Inside a drone's nose ball a small video camera tilts from 20° up to 90° down. Design the piece that holds it between its motor and its bearing.

From the point where the tilt axis (x) crosses the ball's centre, y aft, in mm:
- Camera: 30 g, 25.6 wide, 26 high, from y -14 to its back at y 12, lens forward. Two M2 threads in its back at z ±8.
- Motor face at x -18: four M2 threads on a 12 circle, and a hollow shaft of 4.6 bore that brings the camera's leads.
- Bearing 3 x 7 x 3 from x 21 to 24, in an arm that begins at x 20. A 3 x 10 pin ends flush with its outer face.
- Behind the axis, stay within 21 of it.
- Torque to 0.03 N m, landing jolt 20 g.
- 100 a year.

The camera weighs 30 g, so a jolt of 20 g is only 6 N. The shape follows from fit and from reach for the screwdriver, and sintered nylon suits it.

It is a U: two 5 mm cheeks, 26 mm apart, and a 2.5 mm back plate with two 2.2 mm holes for the camera's screws. The back corners swing at 19 mm from the axis and clear the limit.

The motor's screws sit in recesses in one cheek, with 3 mm of nylon under their heads. Four 4.2 mm holes in the other cheek let screws and driver through from the far side. A 5 mm hole on the axis passes the leads.

On the bearing's side a boss runs to x 19.5, half a millimetre short of the arm. Its bore is printed at 3.05 mm and reamed 0.05 mm larger, and the pin is bonded in it.

CAD program (FreeCAD, mm):

```python
"""Camera cradle."""

import math
import FreeCAD as App
import Part
from FreeCAD import Vector

TILT_BEARING_X = 21
TILT_PIN_BORE = 3.05
MOTOR_FACE = 12
CRADLE_HALF, CAMERA_HALF, CAMERA_BACK = 18, 15, 12
X = Vector(1, 0, 0)
Y = Vector(0, 1, 0)


def sin(degrees):
    return math.sin(math.radians(degrees))


def cos(degrees):
    return math.cos(math.radians(degrees))


def rod(d, start, way, length):
    return Part.makeCylinder(d / 2, length, Vector(*start), way)


def circle_of(across, count=4, first=45):
    return [(across / 2 * cos(first + 360 * k / count), across / 2 * sin(first + 360 * k / count)) for k in range(count)]


low, high = Vector(-CRADLE_HALF, 0, -12), Vector(-CRADLE_HALF, 0, 12)
back_low = Vector(-CRADLE_HALF, CAMERA_BACK + 2.5, -12)
back_high = Vector(-CRADLE_HALF, CAMERA_BACK + 2.5, 12)
profile = Part.Wire([
    Part.Arc(high, Vector(-CRADLE_HALF, -12, 0), low).toShape(),
    Part.LineSegment(low, back_low).toShape(),
    Part.LineSegment(back_low, back_high).toShape(),
    Part.LineSegment(back_high, high).toShape(),
])
cradle = Part.Face(profile).extrude(X * (2 * CRADLE_HALF))
cradle = cradle.cut(Part.makeBox(2 * (CAMERA_HALF - 2), CAMERA_BACK + 20, 40, Vector(-CAMERA_HALF + 2, -20, -20)))
cradle = cradle.fuse(rod(6.4, (CRADLE_HALF, 0, 0), X, TILT_BEARING_X - CRADLE_HALF - 1.5))

bores = [
    rod(TILT_PIN_BORE, (0, 0, 0), X, 30),
    rod(5, (0, 0, 0), -X, 30),
]
for a, b in circle_of(MOTOR_FACE):
    bores.append(rod(2.2, (0, a, b), -X, 30))
    bores.append(rod(4.2, (-CRADLE_HALF + 3, a, b), X, 40))
for z in (-8, 8):
    bores.append(rod(2.2, (0, 0, z), Y, 20))
for bore in bores:
    cradle = cradle.cut(bore)

result = cradle.removeSplitter()
Part.show(result)
```
